A finger turns this lever to draw a cabinet door onto its soft gasket. Each cabinet has two: 2,000 a year.

From the pivot, x runs outward, y backward, z from the latch's middle.

- Bracket: cheeks out to z ±14.1, hub radius 3.6. Outside them, shoulders 3.5 mm thick and 2.1 mm long carry the lever. Its stops are cheek edges at x 4, y 6 to 12 (shut) and two fingers 2.5 mm off the pivot's axis (80° open).
- Door: 3 mm pins at x −2, y −5.5, z ±11 to ±17.5, to be caught from 2 mm further forward. Their block ends at y −11.5.
- Cabinet's side: x −11.
- Spring: 33 N when shut, from x −7.2, y −3.5 to a 3 mm pin pressed into the lever at x −2.5, y 24.

The door pulls forward with 27 N, which must not turn the lever. Knocked inward, its pins must meet the bracket first. Finger force: 20 N at most. Wiped wet.

Pulling the door in and holding it there need two different curves, so each cheek is a hook with a ramp and a dwell. The ramp's radius falls from 9.5 to 7.35 mm and draws the pin in by about 2 mm. The dwell is concentric with the pivot for 12° either side of the pin. There the pin presses straight away from the pivot and cannot turn the lever.

The hook's back has a radius of 10.5 mm, which clears the door's block by 1 mm and the cabinet's side by 0.5 mm. The hub's radius is 3.2 mm, inside the bracket's 3.6 mm, so a knocked pin meets the bracket first.

A web joins the cheeks, so both hooks turn together. It ends 28 mm behind the pivot. With the finger at 26 mm, the spring asks for 33 × 6.5 / 26 = 8 N when shut and, stretched to 44 N about 15° open, for 44 × 5.4 / 26 = 9 N at most, plus friction.

The lever is 1.5 mm stainless steel, laser-cut and bent. On the 2.1 mm shoulders that leaves 0.4 mm beside the bracket and 0.2 mm under the rivet head. The holes for the spring's pin are drawn at 3 mm, but are cut smaller and reamed to 2.98 mm, so that the pin presses in and stays.

CAD program (CadQuery, mm):

```python
"""Latch lever. Each cheek is a hook: a ramp draws the keeper's pin onto a dwell. Pushed further, the pin meets the bracket's hub and not the lever."""

import math

import cadquery as cq

LEVER_H, LEVER_WEB, LEVER_NOSE, LEVER_TAIL = 32, 6, 2.5, 28
LATCH_T = 1.5
LATCH_PLAY = 0.4
PIN_D = 3
HUB_R = 3.6
PIVOT_HOLE = 3.6
PIVOT = (11, 22)
CATCH = (9, 16.5)
HOOK_R, HOOK_DWELL, HOOK_TIP = 10.5, 12, 55  # the angles count from the keeper's pin
SPRING_HEAD = (8.5, 46)

LEVER_PIN = (SPRING_HEAD[0] - PIVOT[0], SPRING_HEAD[1] - PIVOT[1])

pin, leg = (CATCH[0] - PIVOT[0], CATCH[1] - PIVOT[1]), 3 * LATCH_T
hub, seat = HUB_R - LATCH_PLAY, math.hypot(*pin) + PIN_D / 2


def polar(radius, angle):
    a = math.atan2(pin[1], pin[0]) + math.radians(angle)
    return (radius * math.cos(a), radius * math.sin(a))


# A strip bent to a U, with an inner radius of one thickness
channel = (
    cq.Workplane("XY")
    .box(leg, LEVER_TAIL - LEVER_NOSE, LEVER_H, centered=(False, False, True))
    .translate((LEVER_WEB - leg, LEVER_NOSE, 0))
    .edges("|Y and >X")
    .fillet(2 * LATCH_T)
    .faces("<X or <Y or >Y")
    .shell(-LATCH_T)
)

inside = (0, 0, LEVER_H / 2 - LATCH_T)  # inner face of the upper cheek

ramp = cq.Edge.makeTangentArc(
    cq.Vector(*polar(seat, HOOK_DWELL)),
    cq.Vector(*polar(1, HOOK_DWELL + 90)),
    cq.Vector(*polar(HOOK_R - 1, HOOK_TIP)),
)
hook = (
    cq.Workplane("XY", origin=inside)
    .moveTo(*polar(seat, HOOK_DWELL))
    .threePointArc(polar(seat, 0), polar(seat, -HOOK_DWELL))  # dwell
    .tangentArcPoint(polar(hub, -HOOK_DWELL), relative=False)  # throat
    .threePointArc(polar(hub, 90), polar(hub, -135))  # boss
    .lineTo(*polar(HOOK_R, -135))
    .threePointArc(polar(HOOK_R, 0), polar(HOOK_R, HOOK_TIP))  # back
    .tangentArcPoint(polar(HOOK_R - 1, HOOK_TIP), relative=False)
    .threePointArc(ramp.positionAt(0.5), polar(seat, HOOK_DWELL))  # ramp
    .close()
    .extrude(LATCH_T)
)

holes = (
    cq.Workplane("XY", origin=inside)
    .circle(PIVOT_HOLE / 2)
    .moveTo(*LEVER_PIN)
    .circle(PIN_D / 2)
    .extrude(LATCH_T)
)

cheek = (
    cq.Workplane("XY", origin=inside)
    .polyline([(-8, LEVER_NOSE), (LEVER_WEB - leg, LEVER_NOSE), (LEVER_WEB - leg, LEVER_TAIL), (-5, LEVER_TAIL), (-8, 5)])
    .close()
    .extrude(LATCH_T)
    .edges("|Z")
    .edges(">Y")
    .edges("<X")
    .fillet(2.5)
    .union(hook)
    .cut(holes)
)

result = channel.union(cheek).union(cheek.mirror("XY"))
```
